A shuttle for pallets drives the wheels at both its ends from one motor, through this shaft. All places are from the shaft's middle.

Ball bearings of 25 mm bore, 12 wide, are centred at ±421, ±477 and +111. All are already pressed into their plates or slid on during assembly, so the shaft has to pass through their inner rings by hand. Chain sprockets, 28 long, bored 25 H7 with a DIN 6885 keyway for an 8 × 7 key, sit at ±449 and at +136.6, with their keyways in line. The motor's chain runs on the last of these, in a row at +147, and brings up to 120 N m and a pull of 3.9 kN. Direction reverses all day at up to 300 rpm. The rings must not creep. Quantity: 100 a year.

Since every ring has to slide over the shaft, it has one diameter from end to end: 24.98, which leaves 0.02 mm in the bores. The inner rings are then bonded, so they don't creep. Bar of 25 could not be ground clean to that size, so it starts as inch bar of steel C45. It is 966 long, flush with the outer bearings.

The motor chain pulls 36 mm from its bearing. Taken as a simple span to the next bearing at 421, that bends the shaft with about 125 N m, or 82 MPa; torsion adds 39 MPa. C45 has room for the keyseats on top.

Three keyseats, 25 long and in line, sit under the sprockets. The middle one takes the whole 120 N m: 9.6 kN on 17 × 3 mm is 188 MPa, at peak only. A 0.5 mm lead-in at each end helps it through the rings.

The part in CadQuery (millimetres):

```python
"""Cross shaft."""

import cadquery as cq

AXLE_D = 25
LEAD_IN = 0.5
SHAFT_D = AXLE_D - 0.02  # the travel shafts slide through their inner rings, which are bonded on with medium retaining compound
BEARING_W = 12
BAY = 44
SHAFT_END = BAY / 2 + BEARING_W
KEY_W = 8
KEY_SUNK = 4
KEY_L = 25
TOOTH_W = 7.2
SPROCKET_L = 28
CHAIN_ROW = (SPROCKET_L - TOOTH_W) / 2
CROSS_BAY_Y = 449
CROSS_MOTOR_Y = -105
CROSS_KEY_ANGLE = 0
OUTPUT_TEETH_Z = 42
CROSS_SHAFT_L = 2 * (CROSS_BAY_Y + SHAFT_END)
CROSS_KEYS = (-CROSS_BAY_Y, -CROSS_MOTOR_Y + OUTPUT_TEETH_Z - CHAIN_ROW, CROSS_BAY_Y)


def keyseat(d, z, length, angle=0):
    """A round-ended keyseat in a shaft, at angle from its +X side."""
    return (
        cq.Workplane("YZ", origin=(d / 2 - KEY_SUNK, 0, z))
        .slot2D(length, KEY_W, 90)
        .extrude(KEY_SUNK + 1)
        .rotate((0, 0, 0), (0, 0, 1), angle)
    )


length = CROSS_SHAFT_L
keys = CROSS_KEYS
angle = CROSS_KEY_ANGLE

shaft = cq.Workplane("XY").cylinder(length, SHAFT_D / 2).edges("%CIRCLE").chamfer(LEAD_IN)
for z, turn in zip(keys, (0, angle, 0)):
    shaft = shaft.cut(keyseat(AXLE_D, z, KEY_L, turn))

result = shaft
```
